On top of a vertical 8 mm spindle, a lift-off hub must carry and turn a 190 mm build plate with 1 kg on it. Heights are from the spindle's top end: the spindle has a flat 3 mm from its axis over its last 7.5 mm and is round below, fixed parts begin 25.5 mm down, and a deck from -4 to +1 mm has a 22 mm hole for the hub. The plate's boss, 25 mm across, must sit at +23 mm; its underside has a cross socket with 20.3 mm arms 5.3 mm wide and a 13.3 mm round centre, 4.2 mm deep, with a 10 x 3 mm magnet whose face lies 4 mm above the seat. The drive slips at 0.2 N m, the plate should run without visible wobble, and 20 hubs are made a year.

Wobble decides this piece. A printed bore with 0.2 mm play over 17.5 mm would let the plate's rim move 0.2 x 95 / 17.5 = 1.1 mm. So I print the hub solid in PETG and ream the lower, round part of the bore to 8.03 mm, which cuts that to under 0.2 mm.

Above it, a 7 mm long D-section takes the torque, about 12 MPa on the flat when the drive slips. The socket is 25 mm deep, and the hub stands on the spindle's end, which sets the plate's height.

The body is 18 mm across to pass the deck with 2 mm all round. It flares at 45° to a 25 mm seat and prints upright.

On the seat stands a 4 mm high cross key, 20 mm long with 5 mm bars and a 13 mm centre. A pocket in its top takes a 10 x 3 mm magnet flush, so it meets the boss's magnet and the plate still lifts off by hand.

CAD program (CadQuery, mm):

```python
"""Plate hub. Slips on the spindle for rotary mode, and is lifted off for free mode. The reamed bore centres it, and the flat above that drives it.
z = 0 is the hub's lower end, 25 mm below the spindle's top end. SPINDLE_TOP and SEAT_Z are heights above the ground under the machine."""

import math

import cadquery as cq

SLIP = 0.2
GLUE = 0.2
LEAD_IN = 0.5
REAMED = 0.03
MAGNET = (10, 3)
SHAFT_D = 8
FLAT_R = 3
HUB_D = 18
CROSS_BAR = 5
SPINDLE_TOP = 90
HUB_SOCKET = 25
HUB_FLAT = 7
HUB_FLANGE = 25
SEAT_Z, KEY, KEY_D, KEY_HEIGHT = 113, 20, 13, 4  # height of the boss's seat; length, centre diameter and height of the cross key


def d_bore(play):
    """The section of an 8 mm shaft with its flat toward +x, grown by play."""
    radius, flat = (SHAFT_D + play) / 2, FLAT_R + play / 2
    half = math.sqrt(radius**2 - flat**2)
    return cq.Workplane("XY").moveTo(flat, half).threePointArc((-radius, 0), (flat, -half)).close()


def plate_key():
    """The cross that enters the plate's boss, with the pocket of its magnet."""
    outline = cq.Sketch().rect(KEY, CROSS_BAR).rect(CROSS_BAR, KEY).circle(KEY_D / 2).clean()
    return (
        cq.Workplane("XY")
        .placeSketch(outline)
        .extrude(KEY_HEIGHT)
        .faces(">Z")
        .edges()
        .chamfer(LEAD_IN)
        .faces(">Z")
        .workplane(origin=(0, 0, KEY_HEIGHT))
        .hole(MAGNET[0] + GLUE, MAGNET[1])
    )


height = SEAT_Z - SPINDLE_TOP + HUB_SOCKET
flare, bore, guide = (HUB_FLANGE - HUB_D) / 2, (SHAFT_D + REAMED) / 2, HUB_SOCKET - HUB_FLAT
hub = (
    cq.Workplane("XZ")
    .polyline([
        (bore + LEAD_IN, 0), (HUB_D / 2 - LEAD_IN, 0), (HUB_D / 2, LEAD_IN), (HUB_D / 2, height - 2 - flare),
        (HUB_FLANGE / 2, height - 2), (HUB_FLANGE / 2, height),
        (0, height), (0, guide + bore), (bore, guide), (bore, LEAD_IN),
    ])
    .close()
    .revolve(360, (0, 0), (0, 1))
    .union(plate_key().translate((0, 0, height)))
    .cut(d_bore(SLIP).extrude(HUB_FLAT).rotate((0, 0, 0), (0, 0, 1), 90).translate((0, 0, guide)))
)

result = hub
```
